- Lies between two lithium packs and the metal tray that carries them in a drone, and keeps vibration and hard edges off their soft cases.
- Packs: 190 x 76 x 84 mm high, 2.45 kg each, side by side with their long faces touching.
- Tray: flat floor 200 mm wide between folded lips, with a lightening hole of 64 x 52 mm under each pack.
- Two 20 mm straps go round both packs and through slots in the floor, right at the packs' outer long faces.
- Load: both packs at 3 g, 144 N, plus the straps' pull.
- The packs are lifted out for charging after flights; the pad must stay behind.
- One for each aircraft, 100 a year.

Soft cases on a floor with cut edges need something that yields, so the pad is foam, laser cut from sheet. One piece serves both packs, because they touch and are strapped as one block.

It measures 190 x 152 mm, exactly the packs' footprint. It stops where the straps pass down, and leaves 5 mm to each lip of the tray. About 22,000 mm² rests on metal beside the lightening holes, so 144 N presses with only 6.5 kPa. The straps add to that: if each is drawn to 50 N, their four legs pull down with 200 N, which makes about 16 kPa in all. That calls for a firm closed-cell foam, not a soft open one.

A thickness of 3 mm is enough to bridge the edges of the holes. The pad is bonded to the tray, so it doesn't come out with the packs.

The model, in CadQuery:

```python
"""Battery pad. z = 0 is the tray's floor; y is measured along the aircraft from its own origin, so the pad lies at y = -388 to -236."""

import cadquery as cq

PACK_SIZE = (190, 76, 84)
PACK_PAD = 3
PACKS = (-350, -274)

PACK_Y = (PACKS[0] - PACK_SIZE[1] / 2, PACKS[1] + PACK_SIZE[1] / 2)

pad = (
    cq.Workplane("XY", origin=(0, (PACK_Y[0] + PACK_Y[1]) / 2, 0))
    .box(PACK_SIZE[0], PACK_Y[1] - PACK_Y[0], PACK_PAD, centered=(True, True, False))
    .edges("|Z")
    .fillet(4)
)

result = pad
```
